Between a motor at 6,300 rpm and a brush roller at 1,000 rpm, this gear carries the drive round a corner in a flat case. It turns on a fixed 3 mm steel pin between faces at heights 1.8 and 10.4 mm; a bronze pinion of 14 teeth, module 0.8, profile shift +0.3, works 23.2 mm away at heights 6.4 to 10.4, and a nylon gear of 26 teeth, module 0.8, profile shift -0.3, works 15.6 mm away at heights 2 to 6, both with teeth of 20 degrees, with its shaft's head rising to 6.4. The case leaves a circle of 37.4 mm round the pin, a jammed roller loads the nylon gear with 0.22 N·m, and 100,000 are made a year.

The two centre distances give a wheel of 44 teeth and a pinion of 13, so the stages are 3.14 and 2, or 6.3:1 together. The wheel's profile shift of -0.3 and the pinion's of +0.3 cancel those of their mates, so both distances hold. Both are moulded as one piece in acetal, which runs on the steel pin without a bush and pairs well with bronze and nylon.

The wheel is 36.3 mm across and reaches over the roller's shaft. It therefore starts at 6.7 mm, 0.3 mm above the shaft's head, and ends at 10.2 mm. The pinion fills the height below, from 1.9 mm, and covers the nylon gear's full width. End play is 0.3 mm.

A jam puts 0.22 / 0.0104 = 21 N on the pinion. Over 4 mm of module 0.8 teeth that is about 26 MPa, and this coarse module is what keeps it there. The bore is 3.12 mm.

CAD program (CadQuery, mm):

```python
"""Roller idler."""

import math
import cadquery as cq

SHIFT = 0.3
ROLLER_MODULE, ROLLER_TEETH = 0.8, (14, 44, 13, 26)  # pinion, idler, its pinion, drive gear
IDLER_ANGLE = 59
MOTOR_ANGLE = 25


def polar(r, angle):
    return r * math.cos(math.radians(angle)), r * math.sin(math.radians(angle))


def gear(module, teeth, shift, phase, z0, z1):
    """Involute teeth of 20 degrees, with a tooth on the angle phase and 0.16 modules of backlash to a pair."""
    pressure, pitch = math.radians(20), module * teeth / 2
    base, root, tip = pitch * math.cos(pressure), pitch - module * (1.25 - shift), pitch + module * (1 + shift)
    involute = lambda angle: math.tan(angle) - angle
    thick = (math.pi / 2 + 2 * shift * math.tan(pressure) - 0.08) / teeth + involute(pressure)
    half = lambda r: math.degrees(thick - involute(math.acos(min(base / r, 1))))
    flank = [root, max(pitch, (root + tip) / 2 - 0.2 * module), tip]
    profile = cq.Workplane("XY", origin=(0, 0, z0))
    for k in range(teeth):
        middle = phase + 360 * k / teeth
        rise = [polar(r, middle - half(r)) for r in flank]
        fall = [polar(r, middle + half(r)) for r in reversed(flank)]
        profile = profile.lineTo(*rise[0]) if k else profile.moveTo(*rise[0])
        profile = profile.threePointArc(rise[1], rise[2]).lineTo(*fall[0]).threePointArc(fall[1], fall[2])
    return profile.close().extrude(z1 - z0)


def pinion_teeth(module, teeth, phase, z0, z1):
    return gear(module, teeth, SHIFT, phase, z0, z1)


def wheel_teeth(module, teeth, gap_at, z0, z1):
    return gear(module, teeth, -SHIFT, gap_at + 180 / teeth, z0, z1)


wheel_z = (6.7, 10.2)
wheel = wheel_teeth(ROLLER_MODULE, ROLLER_TEETH[1], MOTOR_ANGLE, *wheel_z)
pinion_z = (1.9, 6.7)
pinion = pinion_teeth(ROLLER_MODULE, ROLLER_TEETH[2], IDLER_ANGLE + 180, *pinion_z)
bore = 3.12

result = (
    wheel.union(pinion)
    .faces(">Z")
    .workplane(origin=(0, 0, 0))
    .hole(bore)
)
```
